Job: the driven gear between a small servo motor and the hollow input of a robot's roll reducer. The reducer has a ratio of 51:1 and gives 34 N·m at peak, with the output turning at 294°/s.

Measure backward from the reducer's mounting face. The hollow input is a 25 mm tube that ends 18 mm back, with a flat 0.5 mm deep along it from 1 mm back to its end. The pinion has 20 teeth, module 1, 20° pressure angle, and its teeth lie from 8 to 18 mm back. Its axis is 28 mm from the tube's. The gear room is 66 mm across and ends 20 mm back.

Play matters, because it shows at the tool. The gear runs in grease for two shifts a day, must come off the tube for service, and is needed 200 times a year.

A centre distance of 28 mm with a 20-tooth pinion gives 2 × 28 − 20 = 36 teeth, 38 mm over the tips. The load is light: with the reducer about 70% efficient, 34 / 51 / 0.7 = 0.95 N·m, or 53 N at the teeth. Wear decides the material, at 294 / 6 × 51 = 2,500 rpm, so the wheel is 42CrMo4, hobbed and hardened.

The teeth are 8 mm wide, all within the pinion's 10 mm. An 8 mm hub on the reducer's side carries one M4 set screw, which bears on the tube's flat and takes 0.95 / 0.012 = 79 N. The hub is 32 mm in diameter, below the 33.5 mm root circle, so the hob can run out over it. That leaves 3.5 mm of wall for the thread.

Each tooth is thinned by 0.06 mm for running play. With the pinion cut likewise, that is 0.12 / 18 / 51 = 0.13 mrad at the joint.

CAD program (FreeCAD, mm):

```python
"""J4 wheel. z runs backward from the hub's end, which stands 1.5 mm behind the reducer's mounting face."""

import math

import FreeCAD as App
import Part
from FreeCAD import Vector


def polar(radius, angle):
    return Vector(radius * math.cos(math.radians(angle)), radius * math.sin(math.radians(angle)), 0)


WHEEL_TEETH = 36
MODULE = 1
BACKLASH = 0.06
J4_INPUT = (19, 25)  # the unit's hollow input: bore, outside


def tooth_half_angle(teeth, radius, backlash):
    """Of an involute tooth of 20 degrees, at a radius."""
    pitch = MODULE * teeth / 2
    base = pitch * math.cos(math.radians(20))
    involute = lambda r: math.tan(a := math.acos(min(base / r, 1))) - a
    return math.degrees((math.pi * MODULE / 2 - backlash) / (2 * pitch) + involute(pitch) - involute(radius))


def spline(points):
    curve = Part.BSplineCurve()
    curve.interpolate(points)
    return curve.toShape()


def gear_outline(teeth, flank):
    """flank: (radius, half angle) at points from the root to the tip."""
    edges = []
    for k in range(teeth):
        a, after = 360 * k / teeth, 360 * (k + 1) / teeth
        rising, falling = [polar(r, a - h) for r, h in flank], [polar(r, a + h) for r, h in flank[::-1]]
        edges += [
            spline(rising),
            Part.LineSegment(rising[-1], falling[0]).toShape(),
            spline(falling),
            Part.LineSegment(falling[-1], polar(flank[0][0], after - flank[0][1])).toShape(),
        ]
    return Part.Face(Part.Wire(edges))


def spur_outline(teeth):
    radii = [MODULE * (teeth / 2 + h) for h in (-1.25, -0.6, 0, 0.5, 1)]
    return gear_outline(teeth, [(r, tooth_half_angle(teeth, r, BACKLASH)) for r in radii])


hub_d, hub, width = 32, 8, 8
bore = J4_INPUT[1]
screw = 4
edge = 0.3  # chamfers

end = hub + width
hub_r, tip_r, bore_r = hub_d / 2, MODULE * (WHEEL_TEETH + 2) / 2, bore / 2

# (radius, z) outline of the blank
points = [
    (hub_r - edge, 0),
    (hub_r, edge),
    (hub_r, hub),
    (tip_r - edge, hub),
    (tip_r, hub + edge),
    (tip_r, end - edge),
    (tip_r - edge, end),
    (bore_r + edge, end),
    (bore_r, end - edge),
    (bore_r, edge),
    (bore_r + edge, 0),
]
profile = Part.Face(Part.makePolygon([Vector(r, 0, z) for r, z in points + points[:1]]))
# the seam of the revolution lies in a gap between two teeth, away from the set screw
profile = profile.rotated(Vector(0, 0, 0), Vector(0, 0, 1), 180 + 180 / WHEEL_TEETH)
blank = profile.revolve(Vector(0, 0, 0), Vector(0, 0, 1), 360)

# the hub is smaller than the root circle, so the teeth can be cut over the full length
teeth = spur_outline(WHEEL_TEETH).translated(Vector(0, 0, -1)).extrude(Vector(0, 0, end + 2))
wheel = blank.common(teeth)

# the thread of a set screw, from +x toward the axis
inside = bore_r - 1.7
screw_hole = Part.makeCylinder(screw / 2, hub_r + 1 - inside, Vector(inside, 0, hub / 2), Vector(1, 0, 0))

result = wheel.cut(screw_hole)
Part.show(result)
```
